- Eight of these, side by side and fixed together, make a 24 mm wide horn that turns at 37 rpm on a battlebot's nose.
- Datum: the shaft's axis.
- Shaft: 7.94 mm across, with a flat 3.23 mm from the axis that looks toward −y. The horn is fixed to it for good.
- Two 3 mm pins line up the stack, 52 mm from the axis at 30° and 210° from +x.
- The horn needs a striking tip at each end, at least 70 mm from the axis and near the x direction. Nothing may pass 85 mm, where screw ends stand up from the robot's floor.
- It should balance about the shaft.
- A tip lifts 0.1 kg and takes knocks of 100 N toward the shaft, up to 12 mm off its axis.
- Eighty a year.

Eighty equal flat pieces a year suit laser-cut sheet, and eight layers of 3 mm fill the 24 mm. Black acrylic cements well layer to layer.

The outline repeats after half a turn, so the horn balances and either tooth can strike. The teeth come to points at 78 mm along x and 12 mm off it. With edges rounded to 0.8 mm they sweep a radius of 78.7 mm, about 6 mm inside the limit. Behind each point the back is a full curve, which puts material behind the tooth and round the pin hole.

The narrowest place is at the shaft, where 6.7 mm remains on each side of the bore. A knock 12 mm off the axis brings 1,200 N mm there, less than 1 MPa over the whole stack. A chipped point is likelier than a broken waist.

The bore is 8.2 mm with a matching flat, which leaves room for epoxy. Pin holes are 3.2 mm.

The part in build123d (millimetres):

```python
"""Horn layer."""

from build123d import *

SHEET = 3  # thickness of one layer
DOWEL_D = 7.94
DOWEL_BORE = 8.2
DOWEL_FLAT = 7.2
FLAT_R = DOWEL_FLAT - DOWEL_D / 2
TOOTH, CREST, HEEL, WAIST = (78, 12), (62, 36), (36, 53), (-6, 9)  # half of the horn's outline
HORN_EDGE = 0.8
STACK_PIN_HOLE = 3.2
STACK_PIN_AT = 52
STACK_PIN_ANGLE = 30


def opposite(point):
    return -point[0], -point[1]


def dowel_bore_sketch(turn=0.0):
    """Takes the dowel with its flat, which looks toward -y before the turn."""
    with BuildSketch() as bore:
        Circle(DOWEL_BORE / 2)
        with Locations(Rot(0, 0, turn)), Locations((0, -FLAT_R - (DOWEL_BORE - DOWEL_D) / 2)):
            Rectangle(DOWEL_BORE, DOWEL_BORE, align=(Align.CENTER, Align.MAX), mode=Mode.SUBTRACT)
    return bore.sketch


with BuildPart() as layer:
    with BuildSketch() as outline:
        with BuildLine():
            ThreePointArc(TOOTH, CREST, HEEL)
            ThreePointArc(HEEL, WAIST, opposite(TOOTH))
            ThreePointArc(opposite(TOOTH), opposite(CREST), opposite(HEEL))
            ThreePointArc(opposite(HEEL), opposite(WAIST), TOOTH)
        make_face()
        fillet(outline.vertices(), HORN_EDGE)
        add(dowel_bore_sketch(), mode=Mode.SUBTRACT)
    extrude(amount=SHEET)
    with PolarLocations(STACK_PIN_AT, 2, start_angle=STACK_PIN_ANGLE):
        Hole(STACK_PIN_HOLE / 2)

result = layer.part
```
